- Covers a drone's electronics against rain and sun, and must let a satellite receiver under it work.
- Datum: the centre of its seat, 2.5 mm above the frame's top face.
- Frame: 240 mm square, flared with 120 mm radii into four diagonal arms 28 mm wide. A foam seal lies along its edge.
- Four M3 screws on the arms, 152 mm from the centre, pass through spacers.
- Contents: leads arch up to 40 mm within 65 mm of the centre; motor leads rise to 32 mm at 94 mm out along the arms; the satellite receiver reaches 86 mm forward and 28 mm up; a radio reaches 110 mm back and 8 mm up.
- Rotor blades sweep to within 166 mm of the centre along each arm.
- An antenna mount 42 mm wide stands on the right edge, from 5 mm behind to 37 mm ahead of centre. It rises 16.5 mm above the seat and carries foam tape that needs a 2.5 mm gap.
- Removed for service; 200 a year.

The satellite receiver rules out metal, and the sun favours ASA. At 200 a year an injection mould is hard to repay, so I vacuum-form 2 mm sheet over one raised tool, then rout the edge and the holes. The dome has about 1.4 times the area of its base, and the roof cools on the tool first, so the sides stretch most and thin to about 1.2 mm, the wall drawn. Roof and brim stay up to 2 mm thick; the extra lies on the outside and takes no room from the contents.

Forming asks for sloping walls and round corners. The sides lean in by about 12 degrees at the base, and the corner radii grow from 12 mm at the base to 47 mm near the top. The dome is 48 mm high, which leaves about 7 mm over the highest leads. At the base it is 234 mm across and clears the radio.

A flat brim follows the frame, 1 mm proud of it, and presses on the seal. Along the arms it stops at 158 mm, 8 mm short of the blade tips. The screw holes are 4 mm for M3, because plastic grows more with heat than the aluminium below. A notch 47 mm wide and 19 mm high leaves the tape its 2.5 mm round the antenna mount.

CAD program (CadQuery, mm):

```python
"""Canopy."""

import math
import cadquery as cq

ARMS = (-45, -135, 135, 45)  # rotors 1 to 4: front right, rear right, rear left, front left
HUB = 120
FLARE = 120
ARM_W = 28
TIP_R = 420
CANOPY_SCREW_R = 152
CANOPY = ((0, 117, 146, 12), (12, 114.5, 140, 19), (24, 112, 131, 29), (35, 108, 120, 40), (42, 101, 109, 47), (46, 90, 96, 45), (48, 76, 81, 40))
CANOPY_WALL = 1.2
BRIM = 1
BRIM_R = 158
BRIM_HOLE = 4
SEAL_GAP = 2.5
MOUNT_X = (-5, 37)
MOUNT_Y = (-122, -107, -95)
MOUNT_H = 19


def block(xs, ys, zs):
    return (
        cq.Workplane()
        .box(abs(xs[1] - xs[0]), abs(ys[1] - ys[0]), abs(zs[1] - zs[0]))
        .translate((sum(xs) / 2, sum(ys) / 2, sum(zs) / 2))
    )


def plate(length, width, thickness, angle=0):
    return (
        cq.Workplane()
        .rect(length, width)
        .extrude(thickness)
        .rotate((0, 0, 0), (0, 0, 1), angle)
    )


def radius_of(edge):
    return math.hypot(edge.Center().x, edge.Center().y)


def frame_plate(thickness, inset=0, reach=TIP_R):
    """The X in plan: a square hub that flares into four arms."""
    frame = plate(2 * (HUB - inset), 2 * (HUB - inset), thickness)
    for angle in ARMS[:2]:
        frame = frame.union(plate(2 * reach, ARM_W - 2 * inset, thickness, angle))
    return frame.edges("|Z").filter(lambda e: radius_of(e) < 2 * HUB).fillet(FLARE + inset)


def canopy_section(z, half, over_arm, corner, inset=0):
    return (
        cq.Sketch()
        .rect(2 * (half - inset), 2 * (half - inset))
        .rect(2 * (over_arm - inset), 2 * (over_arm - inset), angle=45, mode="i")
        .vertices()
        .fillet(corner - inset)
        .reset()
        .moved(cq.Location(cq.Vector(0, 0, z)))
    )


def dome(inset):
    """The canopy's outside, or with an inset its inside."""
    sections = [canopy_section(z - inset * (z / CANOPY[-1][0]) ** 2, *rest, inset) for z, *rest in CANOPY]
    wires = [face.outerWire() for section in sections for face in section]
    return cq.Workplane(obj=cq.Solid.makeLoft(wires))


def brim_plate(thickness, inset, reach):
    return (
        frame_plate(thickness, inset)
        .intersect(plate(2 * reach, 2 * reach, thickness, 45))
        .edges("|Z")
        .filter(lambda e: radius_of(e) > reach)
        .fillet(8)
    )


# room for the plastic to grow
brim_holes = (
    cq.Workplane()
    .polarArray(CANOPY_SCREW_R, ARMS[-1], 360, len(ARMS))
    .circle(BRIM_HOLE / 2)
    .extrude(CANOPY_WALL)
)

canopy = (
    brim_plate(CANOPY_WALL, -BRIM, BRIM_R)
    .union(dome(0))
    .cut(dome(CANOPY_WALL))
    .cut(brim_holes)
    .cut(block((MOUNT_X[0] - SEAL_GAP, MOUNT_X[1] + SEAL_GAP), (MOUNT_Y[0] - 5, MOUNT_Y[1]), (-1, MOUNT_H)))
)

result = canopy
```
